The screw feeder's case has one removable side, a 1.5 mm steel sheet that the operator takes off to clear a jam. Along its bottom edge it is screwed to the floor. Around the other edges it needs four fixing points on the inside of the case's shell, which is also 1.5 mm steel and is painted after assembly.

Each point takes one M3 x 5 button screw through the side. The screw's axis is 7 mm in from the shell's inner face, and the side's inner face must rest on the fixing point. A window pane stuck inside the side begins 15.5 mm from the shell at the nearest fixing point.

The feeder vibrates lightly. The side comes off often, so the thread must last and must not drop loose parts into the machine. 800 a year.

A thread in the 1.5 mm shell's edge is impossible, and a loose nut could fall into the feeder. So each fixing point is a small tapped tab, welded to the shell before painting.

It is laser-cut from 3 mm DC01, the same steel as the shell, so it welds and paints alike. The thickness gives M3 six turns at 0.5 mm pitch, and the screw's 3.5 mm beyond the sheet uses them all.

The tab is 12 mm wide, with a straight edge for the weld. It reaches 12 mm inward, which leaves 5 mm from the screw's axis to the end and 3.5 mm to the window pane. The two free corners are rounded to 3 mm, since a hand reaches past them to clear a jam.

No bend is needed: the tab's flat face is the seat for the side.

CAD program (CadQuery, mm):

```python
"""Case lug."""

import cadquery as cq

LUG_T, LUG_REACH = 3, 7
LUG_SCREW_D = 3  # ISO7380 M3x5

result = (
    cq.Workplane("XY", origin=(0, 0, -LUG_T))
    .box(LUG_REACH + 5, 12, LUG_T, centered=(False, True, False))
    .edges("|Z and >X")
    .fillet(3)
    .faces(">Z")
    .workplane(origin=(LUG_REACH, 0, 0))
    .hole(LUG_SCREW_D)
)
```
